Background: the two legs of a conveyor stand need a tie between them near the floor. On some stands the same tie also carries a cable tray.

- The legs are steel tubes 50.8 mm wide, and their facing sides are 363 mm apart.
- The tray is 300 mm wide and lies flat on top. It is held by two M6 screws from above, 100 mm either side of the middle.
- The tray and its cables load the tie with up to 200 N.
- All stands get the same part, with or without a tray.
- The hall is dry. Make 180 a year.

A square steel tube of 38.1 x 3 mm, sawn to 363 mm, fits between the legs and is welded at both ends. It is narrower than the 50.8 mm legs, which leaves 6 mm on each side for the weld. Load hardly matters: 200 N at mid-span gives 200 x 363 / 4 over 4,160 mm³, with the tube's rounded corners, or 4 MPa.

A 3 mm wall is thin for an M6 thread, so the top face has two 9 mm holes for rivet nuts, 200 mm apart, drilled in a jig. They pass through that wall only. Every bar gets the holes, though only those under a tray get the nuts, which keeps one part for all stands. The nuts go in after the stand is welded and powder coated.

The part in build123d (millimetres):

```python
"""Crossbar, drawn on end: it runs along Z from z = 0, and the face that lies on top in the stand looks along -Y."""

import math
from build123d import *

HEAVY = 3.42
WALL = 3  # of frame tubes
RIVET_NUT = {5: (7, 10), 6: (9, 12), 8: (11, 15)}  # in tube walls: diameter and length as set
Y = Vector(0, 1, 0)
SIDES = (-1, 1)
FRAME_W = 446
LEG = (50.8, 38.1)
CROSSBAR = 38.1
CABLE_TRAY_PITCH = 200


def outline(corners):
    """A face through corners (x, y) or (x, y, radius)."""
    points, runs = [Vector(c[0], c[1]) for c in corners], []
    for k, corner in enumerate(corners):
        here = points[k]
        back, on = (points[k - 1] - here).normalized(), (points[(k + 1) % len(points)] - here).normalized()
        radius = corner[2] if len(corner) > 2 else 0
        half = math.radians(back.get_angle(on)) / 2
        reach = radius / math.tan(half) if radius else 0
        crown = here + (back + on).normalized() * (radius / math.sin(half) - radius) if radius else None
        runs.append((here + back * reach, crown, here + on * reach))
    edges = []
    for (start, crown, end), following in zip(runs, runs[1:] + runs[:1]):
        if crown is not None:
            edges.append(Edge.make_three_point_arc(start, crown, end))
        if (following[0] - end).length > 1e-6:
            edges.append(Edge.make_line(end, following[0]))
    face = Face(Wire(edges))
    return face if face.normal_at().Z > 0 else -face


def oblong(w, h, radius=0, at=(0, 0)):
    return outline([(at[0] + i * w / 2, at[1] + j * h / 2, radius) for i, j in ((-1, -1), (1, -1), (1, 1), (-1, 1))])


def box_section(w, h, wall):
    return Face(oblong(w, h, 2 * wall).outer_wire(), [oblong(w - 2 * wall, h - 2 * wall, wall).outer_wire()])


def boss(points, out, d, height, mode=Mode.ADD):
    with Locations(*[Plane(p, z_dir=out) for p in points]):
        Cylinder(d / 2, height, align=(Align.CENTER, Align.CENTER, Align.MIN), mode=mode)


def holes(points, out, d, depth):
    """Holes from points on a face that looks along out."""
    if points:
        boss(points, -out, d, depth, Mode.SUBTRACT)


def grid(dx, dy, at=(0, 0)):
    return [(at[0] + i * dx / 2, at[1] + j * dy / 2) for i in (SIDES if dx else (0,)) for j in (SIDES if dy else (0,))]


def upright(points, y):
    return [(x, y, z) for x, z in points]


def plain_tube(w, h, wall, length):
    with BuildPart() as part:
        extrude(box_section(w, h, wall), length)
    return part.part


CROSSBAR_L = FRAME_W - 2 * (HEAVY + LEG[1])
CROSSBAR_NUTS = upright(grid(0, CABLE_TRAY_PITCH, (0, CROSSBAR_L / 2)), -CROSSBAR / 2)

with BuildPart() as part:
    add(plain_tube(CROSSBAR, CROSSBAR, WALL, CROSSBAR_L))
    holes(CROSSBAR_NUTS, -Y, RIVET_NUT[6][0], 2 * WALL)

result = part.part
```
